A coupling is needed between a cardan fork and the ball-spline shaft that hangs below it, in a picking robot.

- Shaft: 6 mm, steel, upright. Its end may be machined to order.
- Fork, above: flat face 18.5 mm across, its seat the middle 16.5 mm, with a 10 mm pilot and a 6 mm key way, both 2 mm deep. Its M4 screw comes down on the axis and reaches 4 mm past the seat.
- A rubber buffer, 16 mm across, sits on the shaft right under this part and pushes up on it with up to 583 N at the end of travel.
- Torque: 3.5 N m peak, reversing, without lash.
- The shaft must not drop out, even if a screw has slackened, and can go in at one angle only, so that the shaft's two forks stand in phase.
- Joined and parted on site, with one screw from the side.
- 150 a year.

One side screw and no lash point to a slit clamp. The hub is turned from 7075, 20 mm across and 15 mm high, which also covers the 16 mm buffer.

The shaft sits 10.5 mm deep in a 6 mm bore. A 1.5 mm slit opens the bore to one side, and a 1 mm cross cut at its top frees the two jaws from the solid head above. An M4 screw closes them. At 2.5 N m it pulls with 2.5 / (0.2 × 0.004) = 3.1 kN; I estimate a grip of 5 N m, still to be tested.

The screw runs 4.5 mm from the axis, so its shank cuts into the shaft's outline and passes through a notch there. It goes in only at the right angle, and holds the shaft up even when slack.

On top, a tongue 5.94 mm wide with a 9.94 mm pilot fits the fork. The M4 thread on the axis runs through to the bore, and the fork's screw ends 0.5 mm above the shaft.

The model, in CadQuery:

```python
"""Spline hub. Slit clamp between the cardan fork and the spline shaft; its grip by friction is estimated at 5 N m, still to be tested"""

import cadquery as cq

LEAD = 0.5  # lead-in of bores and spigots
BREAK = 0.3  # lead-in of small holes
CLEAR = {3: 3.4, 4: 4.5, 5: 5.5, 6: 6.6}
TIGHT_SUNK = {4: 7.5, 5: 9}
FORK_D = 20
FORK_SEAT_D = 16.5
KEY_W, KEY_H, TONGUE_H, KEY_PILOT_D, KEY_R = 6, 2, 1.9, 10, 2
KEY_PLAY = 0.06
SPLINE_HUB, SPLINE_SEAT, CLAMP_SLIT, CLAMP_CUT = (20, 15), 10.5, 1.5, 1
CLAMP_SCREW_AT = (4.5, 4, 4.75)
SPLINE_D = 6


def key(reach, height, play=0.0):
    """Pilot and tongue, along y, that locate and drive each fork."""
    pilot = cq.Workplane("XY").circle(KEY_PILOT_D / 2 - play).extrude(height).rotate((0, 0, 0), (0, 0, 1), 90)
    return (
        cq.Workplane("XY")
        .rect(KEY_W - 2 * play, 2 * reach)
        .extrude(height)
        .union(pilot)
        .edges("|Z")
        .filter(lambda e: abs(e.Center().y) < KEY_PILOT_D / 2)
        .fillet(KEY_R + play)
    )


def key_tongue():
    seat = cq.Workplane("XY").circle(FORK_SEAT_D / 2).extrude(TONGUE_H)
    return key(FORK_D / 2, TONGUE_H, KEY_PLAY / 2).intersect(seat)


def spline_hub_body():
    (outside, high), bore, seat = SPLINE_HUB, SPLINE_D / 2, FORK_SEAT_D / 2
    return (
        cq.Workplane("XZ")
        .polyline([
            (bore + BREAK, 0),
            (outside / 2 - LEAD, 0),
            (outside / 2, LEAD),
            (outside / 2, high - outside / 2 + seat),
            (seat, high),
            (0, high),
            (0, SPLINE_SEAT),
            (bore, SPLINE_SEAT),
            (bore, BREAK),
        ])
        .close()
        .revolve(360, (0, 0, 0), (0, 1, 0))
    )


outside, high = SPLINE_HUB
hub = spline_hub_body().union(key_tongue().translate((0, 0, high)))

fork_thread = (
    cq.Workplane("XY", origin=(0, 0, high + TONGUE_H))
    .circle(4 / 2)
    .extrude(-(high + KEY_H - SPLINE_SEAT))
)
hub = hub.cut(fork_thread)

slit = cq.Workplane("XY").box(outside, CLAMP_SLIT, SPLINE_SEAT, centered=(False, True, False))
cross_cut = (
    cq.Workplane("XY", origin=(0, 0, SPLINE_SEAT - CLAMP_CUT))
    .box(outside, outside, CLAMP_CUT, centered=(False, True, False))
)
hub = hub.cut(slit).cut(cross_cut)

clamp_screw = cq.Workplane("XZ", origin=CLAMP_SCREW_AT)
hub = (
    hub
    .cut(clamp_screw.circle(TIGHT_SUNK[4] / 2).extrude(-outside))
    .cut(clamp_screw.circle(CLEAR[4] / 2).extrude(CLAMP_SCREW_AT[1] + CLAMP_SLIT / 2))
    .cut(clamp_screw.circle(4 / 2).extrude(outside))
)

result = hub
```
